- Turntable of a cleaning robot's laser scanner: 330 rpm, endless, indoors; 60,000 a year.
- Datum: underside of a ball bearing 20 × 32 × 7 mm whose inner ring is fixed. A fixed floor lies at -1 mm.
- Round belt, 1.5 mm thick, at 1.8 mm height. Motor pulley: pitch diameter 10 mm, 44 mm away, about 1930 rpm.
- Carried below: a flat coil 16 mm across, from 7.2 to 8.0 mm. Its leads pass up the axis, and a light beam passes down it.
- Carried above, from 10 mm: a circuit board 1.6 mm thick, and over it the ranging unit, whose own board ends at 15.2 mm. Both have locating holes of about 2.1 mm at (±11, 4).
- Hood: 61 mm across, 1.5 mm wall, standing at 10 mm, screwed from below with 2.2 mm screws at (±21, 0).
- Index sensor, 3.9 × 5.5 mm, hangs through at (0, -24.1) and straddles a fixed ring of radius 23.5 to 24.7, up to 2 mm high.

Everything hangs on one disc, 2 mm thick, from 8 to 10 mm height. Two rings reach down from it and leave a trough for the fixed index ring.

The inner ring takes the bearing's outside against a shoulder at 7 mm. Its bore is 32.06 mm and opens to 32.3, so the bearing is bonded in and needs no tight moulded fit.

The outer ring carries the belt. From 1930 to 330 rpm is 5.84 to 1, so the pitch diameter is 58.4 mm. The groove lies at 1.8 mm height, in the plane of the pulley, and 1.1 mm of wall remains behind it.

A 6 mm hole on the axis passes light and leads. Two pins of 1.94 mm go through the board into the ranging unit and place both. A 4 mm wide slot lets the index sensor through.

PC-ABS shrinks little, which keeps the disc true. It is injection moulded; two slides form the belt groove.

The part in CadQuery (millimetres):

```python
"""Lidar rotor. Heights count from the ground under the robot; the bearing's underside, the brief's datum, lies at z = 66."""

import math
import cadquery as cq

WALL = 2
RIB_DRAFT = 0.5
SMALL_CLEAR = 2.5
LIDAR_BEARING_Z, ROTOR_Z, BELT_Z, BELT_D = 66, 74, 67.8, 1.5
ROTOR_PITCH_R = 29.2
INDEX_R = 23.5
HOOD_SCREW_X = 21
HEAD_FOOT = 80

HOOD_SCREWS = [(HOOD_SCREW_X, 0), (-HOOD_SCREW_X, 0)]
HEAD_PINS = [(11, 4), (-11, 4)]

foot, rim, top = LIDAR_BEARING_Z, ROTOR_PITCH_R + 0.8, ROTOR_Z + WALL
groove_r = 0.55 * BELT_D
groove_floor = ROTOR_PITCH_R - BELT_D / 2

rotor = (
    cq.Workplane("YZ")
    .polyline([
        (3, ROTOR_Z), (14.5, ROTOR_Z), (14.6, foot + 7), (16.03, foot + 7), (16.15, foot), (17.7, foot),
        (17.85, ROTOR_Z), (27.2, ROTOR_Z), (27.35, foot), (rim, foot),
        (rim, BELT_Z - groove_r - 0.15), (groove_floor + groove_r, BELT_Z - groove_r),
    ])
    .threePointArc((groove_floor, BELT_Z), (groove_floor + groove_r, BELT_Z + groove_r))
    .lineTo(rim, BELT_Z + groove_r + 0.15)
    .lineTo(rim - 0.15, top)
    .lineTo(3, top)
    .close()
    .revolve(360, (0, 0), (0, 1))
)

# Round posts, 1.94 across at the tip.
pin_height = HEAD_FOOT + 1.2 - top
pin_root_r = 1.94 / 2 + pin_height * math.tan(math.radians(RIB_DRAFT))
pins = (
    cq.Workplane("XY", origin=(0, 0, top))
    .pushPoints(HEAD_PINS)
    .circle(pin_root_r)
    .extrude(pin_height, taper=RIB_DRAFT)
)

screw_holes = (
    cq.Workplane("XY", origin=(0, 0, ROTOR_Z))
    .pushPoints(HOOD_SCREWS)
    .circle(SMALL_CLEAR / 2)
    .extrude(WALL)
)

# for the index sensor
index_slot = (
    cq.Workplane("XY", origin=(0, 0, ROTOR_Z))
    .center(0, -INDEX_R - 0.6)
    .rect(4, 5.6)
    .extrude(WALL)
)

result = rotor.union(pins).cut(screw_holes).cut(index_slot)
```
